A conductor is needed from an inverter's negative battery terminal back to a circuit board: 120 A continuous, at no more than 2.5 A/mm² away from bolt holes. Datum: the terminal's M8 stud, at its seat.
- On the board are two M5 screw posts, 118.7 mm up, one straight above the stud and one 104 mm to its right. Their faces lie 69.5 mm behind the seat.
- The way back leads between two earthed plates: one ends 15 mm above the stud, the other begins 69 mm above it. Keep 5.5 mm of air to both.
- Capacitors stand on the board from 127 mm up, across the whole width.
- The positive conductor runs parallel, its near edge 34 mm to the left.
- Joints are made once and must stay low in resistance for the product's life, at up to 60 °C.
- 20,000 a year.

One L-shaped strip with two bends reaches all three screws, so there is no joint on the way. It rises from the stud, steps back 69.5 mm, rises again to the first post and sends an arm right to the second.

The strip is 20 x 3 mm: 120 / 60 = 2 A/mm². The arm is 18 mm wide; even with the whole current it would carry 120 / 54 = 2.2 A/mm².

The step lies 39 mm above the stud, more than 20 mm from either earthed plate. The arm's middle is 2.5 mm lower than the posts' centres, which keeps its upper edge almost 2 mm below the capacitors.

The holes are 9 mm for the M8 stud and 6 mm for the M5 screws, because three fixed points never line up exactly. Pure copper carries the current in little room, and tin keeps the contact faces from oxidising. The flat L is pierced and blanked in a die, then bent with a 3 mm inside radius.

The model, in FreeCAD:

```python
"""Minus busbar, seen from the front: x to the right, y up, z toward the viewer.

x = 0 and z = 0 are the M8 stud's axis and seat, but y = 0 is the covers' lower edge, 152.8 below the stud.
In the constants' names, Y is a depth behind the covers' face and Z a height above their lower edge.
"""

import math
import FreeCAD as App
import Part
from FreeCAD import Vector

SHEET = 2  # covers, tub, shroud, back cover, hanger, wall bracket and carrier
LIGHT_SHEET = 1.5  # fan tray, terminal plate and transformer clamps
CLEAR = {3: 3.4, 4: 4.5, 5: 5.5, 6: 6.6, 8: 9}
WIDE = {3: 4, 4: 5, 5: 6}  # clearance holes across bends and in long patterns
THIN_NUT = 4  # M8
STANDOFF_H = 10
POWER_BOARD = 2
BACK_Y = 162  # outside of the tub's back
INNER_Y = BACK_Y - SHEET
LOWER_BOARD_Y = BACK_Y - STANDOFF_H  # underside of the power and battery boards
BATTERY_Z = 297
BOARD_POST_H = 12
MINUS_Z = BATTERY_Z - 25.5
BAR_POST_X = (-108, -4)
ARM_W, ARM_OFFSET = 18, 28  # the bars' arms, on both sides of the capacitors
PILLAR = 70
PLATE_Y = INNER_Y - PILLAR  # back of the carrier and of the terminal plate
PLATE_FACE_Y = PLATE_Y - LIGHT_SHEET
POLE_X = (-152, -108)
LUG_Z, FUSE_Z, FUSE_PITCH = 76, 102, 50.8  # strip fuse 50.8 on M8 studs
STUD_Z = (LUG_Z, FUSE_Z, FUSE_Z + FUSE_PITCH)
BLOCK_H = 16
BLOCK_Y = PLATE_FACE_Y - BLOCK_H
LINK_Y = BLOCK_Y - THIN_NUT  # links and bars lie on the nuts that lock the studs, so that no joint is clamped through plastic
BAR_W, BAR_T, BAR_END, BAR_STEP_Z = 20, 3, 11, 192
BAR_Y = LOWER_BOARD_Y - POWER_BOARD - BOARD_POST_H  # where the bars lie on the board's posts


def arm_z(post_z):
    return BATTERY_Z + math.copysign(ARM_OFFSET, post_z - BATTERY_Z)


def fillet_corners(shape, corners, radius):
    """Round the edges along x that run through the (y, z) corners."""
    edges = [e for e in shape.Edges
             if any(e.CenterOfMass.distanceToPoint(Vector(0, y, z)) < 0.01 for y, z in corners)]
    return shape.makeFillet(radius, edges)


x = POLE_X[1]
post_z = MINUS_Z

low = LINK_Y - BAR_Y  # back face of the upper end, which lies on the board's posts
start = STUD_Z[2] - BAR_END
end = arm_z(post_z) + ARM_W / 2
step_near = BAR_STEP_Z - BAR_T / 2
step_far = BAR_STEP_Z + BAR_T / 2

# the folded sheet, bent with an inside radius of one thickness
outline = [
    (start, 0),
    (step_near, 0),
    (step_near, low),
    (end, low),
    (end, low + BAR_T),
    (step_far, low + BAR_T),
    (step_far, BAR_T),
    (start, BAR_T),
]
points = [Vector(-BAR_W / 2, y, z) for y, z in outline]
bar = Part.Face(Part.makePolygon(points + points[:1])).extrude(Vector(BAR_W, 0, 0))
bar = fillet_corners(bar, [(step_near, 0), (step_far, low + BAR_T)], BAR_T)
bar = fillet_corners(bar, [(step_near, low), (step_far, BAR_T)], 2 * BAR_T)

arm = Part.makeBox(BAR_POST_X[1] - x + BAR_W / 2, ARM_W, BAR_T,
                   Vector(0, arm_z(post_z) - ARM_W / 2, low))
bar = bar.fuse(arm).removeSplitter()

holes = [Part.makeCylinder(CLEAR[8] / 2, BAR_T + 2, Vector(0, STUD_Z[2], -1))]
for post in BAR_POST_X:
    holes.append(Part.makeCylinder(WIDE[5] / 2, BAR_T + 2, Vector(post - x, post_z, low - 1)))

result = bar.cut(holes)
Part.show(result)
```
